A prosthetic thumb is swung by hand through 68 degrees about this shaft, which also has to hold the thumb on. All distances run forward from the rear face of the hand's base plate. A recess 10.6 mm in diameter is 3 mm deep, then a 6 mm bore runs to 11.5 mm. The thumb's side starts at 11.6 mm with a 6.3 mm clearance hole, has a 6 mm bore from 13.6 to 18.6 mm, and an M4 thread beyond, to at least 25 mm. The shaft goes in from the rear through a 7.6 mm hole and must lie below the rear face. Pinching bends it with 2.9 N m where plate and thumb meet. It must come out for service. 200 a year.

The bending decides the form. On a full 6 mm shank, 2.9 N m gives about 140 MPa. On the 3 mm thread relief it would be about 1,100 MPa, more than the tempered steel yields at. So the plain shank, 5.97 mm in diameter, runs on through the joint and 5 mm into the thumb's bore, and the M4 thread beyond only holds it in.

The shank is 15.6 mm long from head to shoulder. The shoulder bottoms at 18.6 mm while the head lies at 3 mm, so tightening fixes the shaft to the thumb and leaves 0.1 mm of end play on the plate. The head rubs on the plate at each swing and could work the thread loose, so the thread goes in with medium-strength thread lock, which a key can still undo. The head is 7.4 mm across, to pass the 7.6 mm hole, and lies 0.6 mm below the rear face. It has a 3 mm hexagon socket for removal.

I turn it from tempered 42CrMo4 bar, and nickel plate it against rust.

The model, in CadQuery:

```python
"""Thumb shaft."""

import cadquery as cq
import math

CHIP_ROOM = 0.3
SHAFT_D, SHAFT_SEAT, PAD_X = 6, 3, 11.5
SHAFT_THREAD, SHAFT_PILOT, SHAFT_END, SHAFT_KEY = 4, 5, 24, 3
DETENT_T = 2


def turned(profile):
    """A half section (radius, z), revolved about z."""
    return cq.Workplane("XZ").polyline(profile).close().revolve(360, (0, 0, 0), (0, 1, 0))


def key_socket(flats):
    """Room for a hexagon key, as deep as it is wide, and the end of the hole drilled for the broach."""
    r = flats / 2 - 0.01
    room = cq.Workplane("XY").polygon(6, flats / math.cos(math.radians(30))).extrude(flats)
    return room.union(turned([(0, 0), (r, 0), (r, flats + CHIP_ROOM), (0, flats + CHIP_ROOM + 0.36 * r)]))


DETENT_X = PAD_X + 0.1
BRACKET_X = DETENT_X + DETENT_T


def shaft_profile():
    """The plain shank runs on into the bracket and takes the bending, 140 MPa in the tripod grip; the thread beyond only holds it in."""
    r, thread, shoulder = (SHAFT_D - 0.03) / 2, SHAFT_THREAD / 2, BRACKET_X + SHAFT_PILOT
    return [(thread - 0.5, SHAFT_END), (thread, SHAFT_END - 0.5), (thread, shoulder), (r - 0.2, shoulder), (r, shoulder - 0.2), (r, SHAFT_SEAT), (3.7, SHAFT_SEAT), (3.7, 0.6)]


def groove(inner, outer, z0, z1):
    return turned([(inner / 2, z0), (outer / 2, z0), (outer / 2, z1), (inner / 2, z1)])


SHAFT_RELIEF = (3, BRACKET_X + SHAFT_PILOT, 1.2)  # diameter, from, width

profile, (root, start, width) = shaft_profile(), SHAFT_RELIEF
shaft = (
    turned([(0, SHAFT_END), *profile, (0, profile[-1][1])])
    .cut(groove(root, SHAFT_D, start, start + width))
    .cut(key_socket(SHAFT_KEY).translate((0, 0, profile[-1][1])))
)

result = shaft
```
